- Side member of a bench 3D printer's base. It joins the rear and front cross members and carries one upright of the portal.
- Datum: centre of the rear end face. The cross members are 40 x 40 and lie flush with this rail, 620 apart.
- Each cross member sends one M8 screw into the rail's end, on the centreline, 18 deep.
- The upright, 40 x 40, stands on top with its axis 232 from the datum. It has an M8 thread up its axis. The screw comes from below: M8 x 45, head 13 across and 8 high, 18 engaged.
- M5 slot nuts are needed on the top centreline at 283 and underneath at 9. A 3.5 mm motor lead should lie along the inner side.
- Load: about 40 N from the upright. Two people lift the 30 kg machine by its rails, 147 N each.
- Dry indoor use. 2,000 a year.

Nuts on two faces and a lead on a third suggest a slot in every face, so I use a 40 x 40 extrusion in 6063-T6, sawn to 620 and anodised. Its central bore is 6.8, the tap drill for M8. The ends therefore only need tapping, 21 deep for 18 of screw.

The upright's screw must not squeeze the slot lips. A counterbore of 14, 13 deep, reaches 0.5 into the solid core, so the head bears there. That leaves 27 of bar under the head and 18 of thread in the upright, and the head is sunk 5. Diagonal webs carry the clamping force from the core out to the corners, where the upright stands.

Lifting at mid-length gives 147 x 620/4 = 22.8 N m. The 1.6 skin alone has about 50,000 mm⁴, so the stress is near 9 MPa. The joints decide this section, not bending.

The model, in FreeCAD:

```python
"""Side rail, along z from the centre of its rear end; +y is its underside."""

import math
import FreeCAD as App
import Part
from FreeCAD import Vector

Y = Vector(0, 1, 0)
Z = Vector(0, 0, 1)
CLEAR = {2: 2.2, 3: 3.4, 4: 4.5, 5: 5.5, 8: 9}
BAR = 40
CORNER_R = 1.5
SLOT_MOUTH, SLOT_NECK, SLOT_ROOM, SLOT_FLOOR = 8.8, 6.2, 10.6, 5.6
SLOT_LIP, SLOT_SIDE, SLOT_DEEP = 1.6, 3.6, 6.1
BAR_WALL = 1.6
BAR_WEB = 1.6
BAR_BOSS = 15
BAR_CORE = 6.8
BAR_TAP = 21
BAR_BORE = 14
BAR_SINK = 13
BASE_L = 700
SIDE_L = BASE_L - 2 * BAR
PORTAL_X = 272


def outline(*corners):
    """A face through corners (x, y) or (x, y, radius)."""
    points, ends = [Vector(*c[:2]) for c in corners], []
    for k, (c, p) in enumerate(zip(corners, points)):
        a, b = (points[k - 1] - p).normalize(), (points[(k + 1) % len(points)] - p).normalize()
        r, half = c[2] if len(c) > 2 else 0, a.getAngle(b) / 2
        if r:
            ends.append((p + a * (r / math.tan(half)), p + (a + b).normalize() * (r / math.sin(half) - r), p + b * (r / math.tan(half))))
        else:
            ends.append((p, None, p))
    edges = []
    for k, e in enumerate(ends):
        if (e[0] - ends[k - 1][2]).Length > 1e-6:
            edges.append(Part.LineSegment(ends[k - 1][2], e[0]).toShape())
        if e[1] is not None:
            edges.append(Part.Arc(*e).toShape())
    return Part.Face(Part.Wire(edges))


def symmetric(*half):
    """The corners of an outline that is symmetric about its second axis, from those on one side."""
    return [*half, *((-c[0], *c[1:]) for c in reversed(half))]


def bore(part, d, depth, point, out):
    """The part with a flat-bottomed hole, from a point on a face that looks toward out."""
    return part.cut(Part.makeCylinder(d / 2, depth, point, -out))


def v_slot():
    """One slot, open toward +y, its mouth on y = 0."""
    return outline(*symmetric((SLOT_MOUTH / 2, 0), (SLOT_NECK / 2, (SLOT_NECK - SLOT_MOUTH) / 2), (SLOT_NECK / 2, -SLOT_LIP), (SLOT_ROOM / 2, -SLOT_LIP), (SLOT_ROOM / 2, -SLOT_SIDE), (SLOT_FLOOR / 2, -SLOT_DEEP)))


def bar_section():
    """40 x 40 with one slot a face. Its core is the tap drill of M8; diagonal webs lead a joint's clamping force from the core to the corners."""
    inner, side, floor, web = BAR / 2 - BAR_WALL, SLOT_ROOM / 2 + SLOT_LIP, BAR / 2 - SLOT_DEEP - BAR_WALL, BAR_WEB / math.sqrt(2)
    hollow = outline(*symmetric((side - 3.5, floor), (side, floor + 3.5), (side, inner), (inner - web, inner, 0.6), (BAR_BOSS / 2 - web, BAR_BOSS / 2, 1)))
    slot = v_slot().translated(Y * (BAR / 2))
    section = outline(*symmetric((BAR / 2, -BAR / 2, CORNER_R), (BAR / 2, BAR / 2, CORNER_R)))
    voids = [Part.Face(Part.Wire(Part.makeCircle(BAR_CORE / 2)))]
    for angle in (0, 90, 180, 270):
        voids += [face.rotated(Vector(0, 0, 0), Z, angle) for face in (hollow, slot)]
    return section.cut(voids).Faces[0]


def joint_hole(part, z):
    """For the M8 screw that draws the next bar's end against this one; its head bears on the core."""
    part = bore(part, CLEAR[8], BAR, Vector(0, BAR / 2, z), Y)
    return bore(part, BAR_BORE, BAR_SINK, Vector(0, BAR / 2, z), Y)


def make_side_rail():
    rail = bar_section().extrude(Z * SIDE_L)
    rail = joint_hole(rail, PORTAL_X - BAR)
    rail = bore(rail, 8, BAR_TAP, Vector(0, 0, 0), -Z)
    rail = bore(rail, 8, BAR_TAP, Vector(0, 0, SIDE_L), Z)
    return rail.removeSplitter()


result = make_side_rail()
Part.show(result)
```
